- The hand pushes this down to press a French press's filter, and pulls it up to lift filter and lid out.
- Datum: its lower end face, on the rod's axis.
- Rod: 4.5 mm stainless with an M5 × 0.8 thread, entering 7 mm above the datum. The joint must not loosen in use.
- Stop: at the end of the stroke the lower end lands on a flat ring, 5.1 mm inside and 9 mm outside.
- Up to 44 mm of height is free above the datum.
- Push 40 N with a thumb or palm, with a factor of 1.5.
- Wet, warm hands; steam from below; hand washing.
- 100,000 a year, at low cost.

A thread straight in plastic would creep in the warmth and work loose, so I mould the knob in PP and set a standard M5 × 8 brass insert into it hot, with thread locker to hold the rod. The knob has a 6.4 mm hole for the insert, 10 mm deep: the last 2 mm take the plastic that the insert pushes ahead. A usual M5 insert is about 7 mm over its knurl and takes this hole. A 6 mm hole would be 0.4 mm too tight: the insert would start crooked and push up too much melt. The size is to be checked against the insert maker's own before the mould is cut.

The neck is 12 mm across, which leaves 2.8 mm of wall round the hole and covers the stop ring. Insert makers ask for about 2.6 mm of wall at M5, and a neck of 11.5 mm would leave 2.55 mm. It widens toward the head through a 5 mm blend, so fingers can hook under the head to pull.

The head is 24.5 mm across. Left solid, it would be 7 mm thick and sink as it cools. A hollow 21 mm wide and 4 mm deep thins it and seats the thumb. That leaves 3.5 mm of plastic above the insert's hole. The whole knob is 17.5 mm high, well inside the room.

The model, in FreeCAD:

```python
"""Knob."""

from math import asin, cos, radians, sqrt, tan

import FreeCAD as App
import Part
from FreeCAD import Vector

knob_d, knob_h, head_h, knob_round = 24.5, 17.5, 7, 0.5
neck_d, neck_blend, knob_draft = 12, 5, 1
dish_d, dish_h = 21, 4  # a hollow for the thumb, which thins the head for moulding
insert_d, insert_h = 6.4, 8  # hole and length for a heat-set M5 insert, about 7 over its knurl
insert_room, insert_draft = 2, 0.5  # its hole runs on, to take the melt


def slope(angle):
    return tan(radians(angle))


def corners(body, *points):
    """The round edges of a body that pass through the given points (radius, height)."""
    circles = [
        e for e in body.Edges if not e.Degenerated and isinstance(e.Curve, Part.Circle)
    ]
    return [
        e
        for e in circles
        if any(
            abs(e.Curve.Radius - r) < 1e-3 and abs(e.Curve.Center.z - z) < 1e-3
            for r, z in points
        )
    ]


def dish_rim(a, b, r):
    """The angle at which the rim's rounding leaves the ellipse, and its radius at the top."""
    sine = 0
    for _ in range(20):
        normal = sqrt(b**2 + (a**2 - b**2) * sine**2)
        sine = r / (b + r * a / normal)
    angle = asin(sine)
    return angle, (a + r * b / normal) * cos(angle)


lean, neck_h, hole_h = slope(knob_draft), knob_h - head_h, insert_h + insert_room
heel, throat = (neck_d / 2, 0), (neck_d / 2 + neck_h * lean, neck_h)
head = [(knob_d / 2 - head_h * lean, neck_h), (knob_d / 2, knob_h)]
hole_end = (insert_d / 2 - hole_h * slope(insert_draft), hole_h)
rim_angle, rim_r = dish_rim(dish_d / 2, dish_h, knob_round)

ellipse = Part.Ellipse(
    Vector(dish_d / 2, 0, knob_h), Vector(0, 0, knob_h + dish_h), Vector(0, 0, knob_h)
)
dish_end = radians(360) - rim_angle
dish = ellipse.toShape(radians(270), dish_end)

rim_start, rim_top = ellipse.value(dish_end), Vector(rim_r, 0, knob_h)
rim_centre = Vector(rim_r, 0, knob_h - knob_round)
rim_middle = rim_centre + (rim_start + rim_top - rim_centre * 2).normalize() * knob_round
rim = Part.Arc(rim_start, rim_middle, rim_top).toShape()

outline = [
    (rim_r, knob_h),
    head[1],
    head[0],
    throat,
    heel,
    (insert_d / 2, 0),
    hole_end,
    (0, hole_h),
    (0, knob_h - dish_h),
]
sides = Part.makePolygon([Vector(x, 0, z) for x, z in outline])

profile = Part.Face(Part.Wire([dish, rim] + sides.Edges))
knob = profile.revolve(Vector(0, 0, 0), Vector(0, 0, 1), 360)
knob = knob.makeFillet(neck_blend, corners(knob, throat))
knob = knob.makeFillet(knob_round, corners(knob, heel, *head, hole_end))

result = knob
Part.show(result)
```
